Please design the insulating body round the seven socket contacts of an ion gauge's plug-on head. It must keep fingers off them, take their push when the head is plugged on, and let each float 0.3 mm sideways to find its pin.

All depths are below the underside of the circuit board. The contacts sit at (0, 0), (±5.56, 0) and (±3, ±7.24) mm. Each is 2.2 mm across from 3.5 to 8.0 mm deep, and hangs on a 0.45 mm tail that is soldered into the board with the body already in place.

The body enters an earthed steel collar of 26 mm bore. Flanges on the tube's pins reach up to 9.7 mm deep.

The centre contact carries as little as 6.6 pA while its neighbours stand at up to 180 V; leakage to it must stay well under 1 pA. Air is at 0 to 40 °C. Make 2,000 a year.

Leakage decides the material. To hold it to 1 pA at 180 V takes 180 / 1e-12 = 1.8e14 ohms, and it should be well above that. PTFE insulates that well, absorbs almost no moisture, and bears the heat of soldering the tails.

I saw the body from 22.225 mm (7/8 inch) round bar, so its outside needs no cutting, and mill straight bores into it. It clears the collar by 1.9 mm all round.

Each contact sits in a 2.8 mm cavity, which gives the 0.3 mm of float. Above it, a 1.3 mm hole lets the tail move too. The step between them backs the contact's shoulder, so the push of plugging goes through 3.5 mm of PTFE into the board and not into the solder. The same shoulders hold the body up, and it needs no screws.

At 9.2 mm long, the body covers the contacts by 1.2 mm and stops 0.5 mm short of the pin flanges. At least 2.76 mm of PTFE stands between cavities.

The part in OpenSCAD (millimetres):

```openscad
// Socket body. Hangs under the board on the contacts' shoulders, takes their push and keeps fingers off them.

$fn = 96;
eps = 0.01;

PIN_D = 1;
WIRE = 0.2;
SET_DOWN = 0.02;
GRID_D = 8;
POST_D = 1;
POST_X = (GRID_D + WIRE + POST_D) / 2 - SET_DOWN;
GRID_PIN_X = POST_X + (POST_D + PIN_D) / 2 - SET_DOWN;
FILAMENT_D = 0.125;
FILAMENT_GAP = 2.5;
FILAMENT_SPAN = 6;
FILAMENT_Y = GRID_D / 2 + WIRE + FILAMENT_GAP;
BESIDE_PIN = (PIN_D + FILAMENT_D) / 2 - SET_DOWN;
PINS = concat(
    [[0, 0], [-GRID_PIN_X, 0], [GRID_PIN_X, 0]],  // collector, grid, front filament, rear filament
    [for (j = [-1, 1], i = [-1, 1]) [i * FILAMENT_SPAN / 2, j * (FILAMENT_Y + BESIDE_PIN)]]
);
SOCKET_D = 22.225;
SOCKET_H = 9.2;
CAVITY_D = 2.8;
TAIL_ROOM = 1.3;
FREE_TAIL = 3.5;

module contact_room() {
    translate([0, 0, -SOCKET_H - eps])
        cylinder(h = SOCKET_H + 2 * eps, d = TAIL_ROOM);
    translate([0, 0, -SOCKET_H - eps])
        cylinder(h = SOCKET_H - FREE_TAIL + eps, d = CAVITY_D);
}

module body() {
    difference() {
        translate([0, 0, -SOCKET_H])
            cylinder(h = SOCKET_H, d = SOCKET_D);
        for (p = PINS)
            translate(p)
                contact_room();
    }
}

body();
```
